The electronics of a small robot come out through its floor, standing on the cover that closes the opening. Design that cover; it faces the ground, 17 mm below the floor plate's underside, and every millimetre there counts. Positions in mm from the robot's centre, X forward, Y left.

- The opening runs from X −98 to −4 and Y −46 to 46, with a notch to Y −54 between X −81 and −24.
- The floor plate has M3 threads at X −88, Y ±51.5 and at X 1.5, Y ±40.
- The computer stands on four M2.5 posts at X −76.5 and −27.5, Y −19 and 39, screwed from below.
- Computer and boards weigh about 0.15 kg; allow for a jolt of 10 g.
- It is removed for service with a screwdriver. 1,000 a year.

Thin sheet is the natural answer, as ground clearance is short and the load small. I take 1.2 mm DC01 steel, laser-cut and painted.

A 10 g jolt on 0.15 kg is 15 N. Even as a point load in mid-span it gives 15 × 107/4 = 400 N·mm, on 114 × 1.2²/6 = 27 mm³: 15 MPa. The sheet leaves 15.8 mm to the ground before the screw heads.

At 107 x 114, centred at X −47, it covers the opening and its notch with at least 2.5 mm of overlap and puts 5 mm of metal beyond the centres of the edge screws. Corners are rounded to 4.

The four fixing holes are 3.4 for M3 and the four post holes 2.9 for M2.5. That leaves a little room to line things up. There are no bends or threads, so the part is finished after cutting and painting.

The model, in CadQuery:

```python
"""Floor hatch."""

import cadquery as cq

M3_CLEAR = 3.4
HATCH_T = 1.2
PLATE_CORNER = 4
HATCH = (-47, 107, 114)  # centre x, length, width
HATCH_SCREWS = [(x, s * y) for x, y in ((-88, 51.5), (1.5, 40)) for s in (-1, 1)]
COMPUTER_X = -52
COMPUTER_HOLES = [(COMPUTER_X + x, y) for x in (-24.5, 24.5) for y in (-19, 39)]  # M2.5 at 49 x 58

hatch = (
    cq.Workplane("XY")
    .center(HATCH[0], 0)
    .rect(*HATCH[1:])
    .extrude(HATCH_T)
    .edges("|Z")
    .fillet(PLATE_CORNER)
)
for diameter, places in ((M3_CLEAR, HATCH_SCREWS), (2.9, COMPUTER_HOLES)):
    hatch = hatch.cut(
        cq.Workplane("XY").pushPoints(places).circle(diameter / 2).extrude(HATCH_T)
    )

result = hatch
```
